Body of a 5/2 air valve. Datum: block centre; x along the spool, y towards the actuator, z up.
- Actuator pad at y = 13.5: ports at x = ±12, z = 0, each with a 16 x 2 mm O-ring; M5 threads at (±12, ±16).
- Spool: 12 mm, axis at z = 2.5, stroke 5 mm towards -x. At rest its O-rings stand at x = -26.25, -12, -7, 12, 17 and 31.25.
- From below: G1/4 supply at x = 0, G1/4 silencers at x = ±23, 12.5 mm of thread.
- End covers, 27 x 40 mm, at x = ±33, each with two M3 screws: (y, z) = (-9.5, 15.5) and (9.5, -15.5) at +x, mirrored in z at -x.
- The +x cover takes supply air at z = 16.5 through a 2.5 x 1 mm O-ring. A piston's back there needs a vent.
- 3 to 8 bar, outdoors. 2,000 a year.

The block is milled from 6061-T6 flat bar, 66 x 27 x 40 mm, matching the covers. Apart from one vent slot, the passages are straight drillings.

Five undercuts, 5 mm wide and 14 mm across, ring the 12 mm spool bore at x = -22, -12, 0, 12 and 22: exhaust, port, supply, port, exhaust. They let air in all round, and the O-rings never cross a drilled edge. Ramps of 30 degrees lead them back into the bore. The bore is reamed last, after undercuts and ports, so no burr is left.

Passages of 4.8 mm join the undercuts to the ports. The silencers stand at ±23 mm, which leaves nearly 10 mm between their threads and the supply's.

From the supply undercut a 3.5 mm riser and a 2.5 mm gallery carry pilot air to the +x face. A shallow slot in the same face vents the piston's back downwards.

Two M5 screws pass through on one diagonal of the pad.

The part in OpenSCAD (millimetres):

```openscad
// Valve block.

$fn = 96;
eps = 0.01;

// directions, as the rotations that turn +z to them
X = [0, 90, 0];
Y = [-90, 0, 0];
Z = [0, 0, 0];
SIDES = [-1, 1];
PITCH = 0.5;  // M3
G14 = 13.16;
G14_CORE = 11.8;
G14_DEPTH = 12.5;
RAMP = 30;  // the angle at which a bore's mouth widens for a seal
NAMUR_PORT = 12;
NAMUR_HOLES = [for (x = [-12, 12], z = [-16, 16]) [x, z]];  // NAMUR pad
BLOCK_L = 66;
BLOCK_W = 27;
BLOCK_H = 40;
EXHAUST_X = 23;
SPOOL_D = 12;
SPOOL_Z = 2.5;
PORT_D = 4.8;
GALLERY_Z = 16.5;
BLOCK_SCREWS = [[-9.5, 15.5], [9.5, -15.5]];
UNDERCUTS = [-22, -NAMUR_PORT, 0, NAMUR_PORT, 22];
UNDERCUT_D = 14;
UNDERCUT_W = 5;
SMALL_LEAD_IN = 0.5;
PORT_FLOOR = 14.6;
VENT_Z = -6.5;

x = BLOCK_L / 2;
y = BLOCK_W / 2;
z = BLOCK_H / 2;

module hole(d, at, way, depth) {
    translate(at) rotate(way) translate([0, 0, -eps])
        cylinder(d = d, h = depth + eps);
}

// A blind thread, with three pitches of core hole under it.
module tapped(m, at, way, depth, pitch = PITCH) {
    hole(m, at, way, depth);
    hole(m - pitch, at, way, depth + 3 * pitch);
}

// A ramp that leads a seal into a bore along way.
module lead_in(d, at, way, size) {
    r = d / 2 + size;
    translate(at) rotate(way) translate([0, 0, -eps])
        cylinder(r1 = r + eps * tan(RAMP), r2 = r - 3 * size * tan(RAMP), h = 3 * size + eps);
}

difference() {
    cube([BLOCK_L, BLOCK_W, BLOCK_H], center = true);

    hole(SPOOL_D, [-x, 0, SPOOL_Z], X, BLOCK_L + eps);
    for (i = [0:2]) {
        at = (i - 1) * EXHAUST_X;
        passage = UNDERCUTS[2 * i];
        hole(G14, [at, 0, -z], Z, G14_DEPTH);
        hole(G14_CORE, [at, 0, -z], Z, PORT_FLOOR);
        hole(PORT_D, [passage, 0, -z], Z, z);
    }

    // the seals never touch a port's edge, and ramps lead them back into the bore
    for (at = UNDERCUTS) {
        translate([at, 0, SPOOL_Z]) rotate(X)
            cylinder(d = UNDERCUT_D, h = UNDERCUT_W, center = true);
        for (s = SIDES)
            lead_in(SPOOL_D, [at + s * UNDERCUT_W / 2, 0, SPOOL_Z], s * X, SMALL_LEAD_IN);
    }

    hole(3.5, [0, 0, 0], Z, GALLERY_Z + 1);
    hole(2.5, [x, 0, GALLERY_Z], -X, x);
    hole(5, [x, 0, GALLERY_Z], -X, 0.8);

    // vents the pilot piston's back
    translate([x - 1, 0, 0]) rotate([90, 0, 90]) linear_extrude(1 + eps)
        hull()
            for (height = [-z, VENT_Z])
                translate([0, height]) circle(d = 3);

    for (s = SIDES) {
        lead_in(SPOOL_D, [s * x, 0, SPOOL_Z], -s * X, SMALL_LEAD_IN);
        hole(PORT_D, [s * NAMUR_PORT, y, 0], -Y, y);
        hole(20, [s * NAMUR_PORT, y, 0], -Y, 1.6);
        for (p = BLOCK_SCREWS)
            tapped(3, [s * x, p[0], s * p[1]], -s * X, 6);
    }
    for (i = [1, 2])
        hole(5.5, [NAMUR_HOLES[i][0], y, NAMUR_HOLES[i][1]], -Y, BLOCK_W + eps);
}
```
